Please close the top of a quadcopter arm, so that its wires stay in when it folds. Measure from the hinge axis and the ground, x outward along the arm, mm. The arm is an open channel 18 wide, with its rim at z 31.2 and walls 1.9 thick. The body's upper ear passes over the hinge end at z 33 and must not rub. A hub, 7.4 across, comes up through on the hinge axis, and four thin leads rise just behind it, within 7 of the axis. At the outer end the arm grows into a round pod wall of radius 7.65 about x 36.4. On both sides of that wall, from x 34.3 outward, the arm's edges rise to z 32.9, with a 1.15 chamfer on top. The arm's floor has two raised seats at (27.5, ±5.2), tops at z 27.6, with 1.6 holes for screws from below. There is no load but handling and falls. Four go on each aircraft, 400,000 a year.

There is 1.8 mm between the arm's rim and the ear, so the cover is a 1.7 mm plate and runs 0.1 mm clear. It is moulded in ABS, which is tough and takes thread-forming screws.

Its hinge end is round about the hinge axis, with a radius of 9 mm, so its outline there stays the same as the arm swings. The hub passes with about 0.1 mm of clearance a side. An opening behind it, 6 mm wide, lets the leads up.

Two posts, 3 mm across, reach down to the seats in the arm. They take 1.4 mm screws from below, so no heads show on top.

A pocket, 0.5 mm deep, thins the plate to 1.2 mm over most of the channel. That saves mass and leaves the full thickness on the rim. The upper edges have a 1.15 mm chamfer. The outer end follows the pod's wall with a gap of about 0.2 mm, and at the sides it stops 0.1 mm short of the arm's raised edges. In the middle a notch, 5 mm wide, leaves 1.5 to 2 mm open before the wall, too short a way for a lead that runs along the arm to bow out.

The model, in CadQuery:

```python
"""Arm cover."""

import math
import cadquery as cq

HUB_D = 7.4
ARM = 48
ARM_WIDTH = 18
ARM_RIM = 31.2
ARM_TOP = 32.9
ARM_CHAMFER = 1.15
POD_R = 14.2
LEG_X = 36.4
FOOT_H = 2.3
COVER_END, COVER_NOTCH = LEG_X - 2.2, (27.2, 5)  # the notch beside the pod: x, width
ARM_SCREWS, ARM_SEAT = [(27.5, s * 5.2) for s in (1, -1)], 26.5  # from below
POD = [(FOOT_H, 5.8, 5.2, 37.4), (6, 6.25, 6.2, 38.8), (10, 6.6, 7.7, 41), (14, 6.9, 9.7, 43.5), (18, 7.15, 11.9, 45.9), (22, 7.35, 13.4, 47.4),
       (26, 7.5, 13.95, 47.9), (ARM_RIM, 7.7, POD_R, ARM)]
SMALL = (1.1, 1.6, 3, 3.1)
PILOT, CLEAR, BOSS, WELL = range(4)


def polar(r, angle, x=0.0, y=0.0):
    return x + r * math.cos(math.radians(angle)), y + r * math.sin(math.radians(angle))


def slab(x0, x1, y0, y1, z0, z1):
    return cq.Workplane(origin=(x0, y0, z0)).box(x1 - x0, y1 - y0, z1 - z0, centered=False)


def blend(a, b, soft):
    """The greater of the two, with a rounded change from one to the other."""
    return max(a, b) + soft * math.log1p(math.exp(-abs(a - b) / soft))


def pod_ring(z, leg, bowl, bowl_x):
    """A section of the pod: the leg's circle and the bowl's, blended."""
    middle, points = LEG_X + (bowl_x - LEG_X) * 0.42, []
    for angle in range(180, 540, 8):
        c, s = polar(1, angle)
        r = blend(*((x - middle) * c + math.sqrt(r * r - ((x - middle) * s) ** 2) for x, r in ((LEG_X, leg), (bowl_x, bowl))), 0.25)
        points.append((middle + r * c, r * s))
    return cq.Workplane(origin=(0, 0, z)).spline(
        points, periodic=True, parameters=list(range(len(points) + 1)), makeWire=True
    )


def arm_outline(inset, end):
    r = ARM_WIDTH / 2 - inset
    return (
        cq.Workplane(origin=(0, 0, ARM_RIM))
        .moveTo(0, r)
        .lineTo(end, r)
        .lineTo(end, -r)
        .lineTo(0, -r)
        .threePointArc((-r, 0), (0, r))
        .close()
    )


cover = arm_outline(0, LEG_X + 3).extrude(ARM_TOP - ARM_RIM).faces(">Z").edges().chamfer(ARM_CHAMFER)

cover = (
    cover
    .cut(pod_ring(ARM_RIM - 1, POD[-1][1] + 0.12, POD_R + 0.12, ARM).extrude(ARM_TOP - ARM_RIM + 2))
    .cut(slab(COVER_END, ARM, -12, 12, ARM_RIM - 1, ARM_TOP + 1))
    .cut(slab(COVER_NOTCH[0], LEG_X, -COVER_NOTCH[1] / 2, COVER_NOTCH[1] / 2, ARM_RIM - 1, ARM_TOP + 1))
    .cut(arm_outline(1.8, ARM_SCREWS[0][0] - 2.6).extrude(0.5))
)

bosses = (
    cq.Workplane(origin=(0, 0, ARM_SEAT + 1.1))
    .pushPoints(ARM_SCREWS)
    .circle(SMALL[BOSS] / 2)
    .extrude(ARM_RIM - ARM_SEAT - 1.1, taper=-0.6)
)
pilots = cq.Workplane(origin=(0, 0, ARM_SEAT)).pushPoints(ARM_SCREWS).circle(SMALL[PILOT] / 2).extrude(4.7)
cover = cover.union(bosses).cut(pilots)

# the hub and the leads pass here
hub = cq.Workplane(origin=(0, 0, ARM_RIM)).circle(HUB_D / 2 + 0.12).extrude(ARM_TOP - ARM_RIM)
leads = (
    cq.Workplane(origin=(-4, 0, ARM_RIM))
    .rect(6.6, 6)
    .extrude(ARM_TOP - ARM_RIM)
    .edges("|Z")
    .fillet(1)
)
result = cover.cut(hub.union(leads))
```
